A robot's wheel module slides up and down on three of these, fixed under a deck. Datum: the deck's underside, z = 0.
- Deck: 10 mm aluminium. Its hole can be cut to any outline. A nut can be reached only from above; the part cannot be held from below.
- Two linear ball bushes for a 16 mm shaft run on it, centred at z = -39.5 and -129.5, and move 10 mm up and 5 mm down.
- Up stop: a rubber ring, 22 × 34 × 4 mm, whose lower face must lie at z = -10.
- Down stop: a loose washer, 17 mm bore, whose lower face must be held at z = -161.
- Side force on the wheel bends the part by up to 42 N·m at the deck.
- 120 a year.

Balls run directly on the surface, so it must be hard and round: 100Cr6, turned, induction-hardened only where the balls run, then ground to 16 mm. The neck and the thread stay soft, as a hard thread could crack under the nut's pull.

At the top a collar, 34 mm across and 6 mm thick, seats against the deck and backs the rubber ring, which puts the ring's lower face at z = -10. The bending peaks just under that collar: 42 N·m on a 16 mm section is 104 MPa. A 3 mm fillet there eases the corner, and the ring's 22 mm bore just clears it.

Above the collar a 14 mm neck with two flats, 11 mm apart, sits in a matching hole in the deck. It stops the rod turning while the M10 lock nut is tightened from above. The neck ends 1 mm below the deck's top, so the nut clamps the deck and not the neck. It needs a washer, 10.5 × 20 × 2 mm, to bridge the hole: the nut alone would barely overlap its rim.

Near the lower end a groove for a standard circlip holds the washer at z = -161.

CAD program (build123d, mm):

```python
"""Guide rod. The flats of its neck sit in the deck and hold it while its lock nut is turned.
Heights are above the floor: the deck's underside, z = 0 in the brief, is at z = 392 here."""

from build123d import *

LEAD_IN = 0.5  # chamfer at seats and shaft ends
PITCH = {3: 0.5, 4: 0.7, 5: 0.8, 6: 1, 8: 1.25, 10: 1.5}  # ISO 261 coarse threads
DECK_LOW = 392
DECK_T = 10
DECK_TOP = DECK_LOW + DECK_T
CLIP_GROOVE = (11.5, 1.1)
ROD_GROOVE = 15.2
SHAFT_D = 12
DROOP = 5
ROD_D = 16
ROD_COLLAR = (34, 6)
ROD_FILLET = 3
ROD_TOP = 417
ROD_NECK = (14, 11)
ROD_RELIEF = (7.7, 3.15)
GUIDE_LOW = 243
RUBBER_STOP, STOP_WASHER = (22, 34, 4), (17, 34, 3)
UP = (Align.CENTER, Align.CENTER, Align.MIN)


def half_section(points):
    """A sketch of (radius, z) points, to revolve about Z."""
    with BuildSketch(Plane.XZ) as section:
        Polygon(*points, align=None)
    return section.sketch


def chamfered(points):
    """An outline whose corners (radius, z, chamfer) are cut off."""
    outline = []
    for before, (r, z, *cut), after in zip([points[-1], *points], points, [*points[1:], points[0]]):
        corner = Vector(r, z)
        ends = [corner + (Vector(p[:2]) - corner).normalized() * cut[0] for p in (before, after)] if cut else [corner]
        outline += [(end.X, end.Y) for end in ends]
    return outline


def turned(points):
    with BuildPart() as part:
        revolve(half_section(chamfered(points)), Axis.Z)
    return part.part


def clip_groove(low, shaft=SHAFT_D, root=CLIP_GROOVE[0]):
    """The outline of a circlip's groove, going up."""
    return [(shaft / 2, low), (root / 2, low), (root / 2, low + CLIP_GROOVE[1]), (shaft / 2, low + CLIP_GROOVE[1])]


ROD_SHOULDER = DECK_LOW - ROD_COLLAR[1]
STOP_WASHER_TOP = GUIDE_LOW - DROOP - RUBBER_STOP[2]
ROD_CLIP = STOP_WASHER_TOP - STOP_WASHER[2] - CLIP_GROOVE[1]
ROD_END, NECK_TOP = ROD_CLIP - 2, DECK_TOP - 1
ROD_THREAD = (10, PITCH[10], NECK_TOP + ROD_RELIEF[1], ROD_TOP)
ROD_PROFILE = [
    (0, ROD_END), (ROD_D / 2, ROD_END, 1), *clip_groove(ROD_CLIP, ROD_D, ROD_GROOVE), (ROD_D / 2, ROD_SHOULDER), (ROD_COLLAR[0] / 2, ROD_SHOULDER, LEAD_IN),
    (ROD_COLLAR[0] / 2, DECK_LOW, LEAD_IN), (ROD_NECK[0] / 2, DECK_LOW), (ROD_NECK[0] / 2, NECK_TOP, LEAD_IN), (ROD_RELIEF[0] / 2, NECK_TOP),
    (ROD_RELIEF[0] / 2, ROD_THREAD[2]), (5, ROD_THREAD[2]), (5, ROD_TOP, 1), (0, ROD_TOP)]

with BuildPart() as rod:
    add(turned(ROD_PROFILE))
    fillet(rod.edges().filter_by(GeomType.CIRCLE).filter_by_position(Axis.Z, ROD_SHOULDER - 0.1, ROD_SHOULDER + 0.1).sort_by(SortBy.RADIUS)[0], ROD_FILLET)
    with Locations(*[(0, side * (ROD_NECK[1] + ROD_D) / 2, DECK_LOW) for side in (-1, 1)]):
        Box(ROD_COLLAR[0], ROD_D, DECK_T, align=UP, mode=Mode.SUBTRACT)

result = rod.part
```
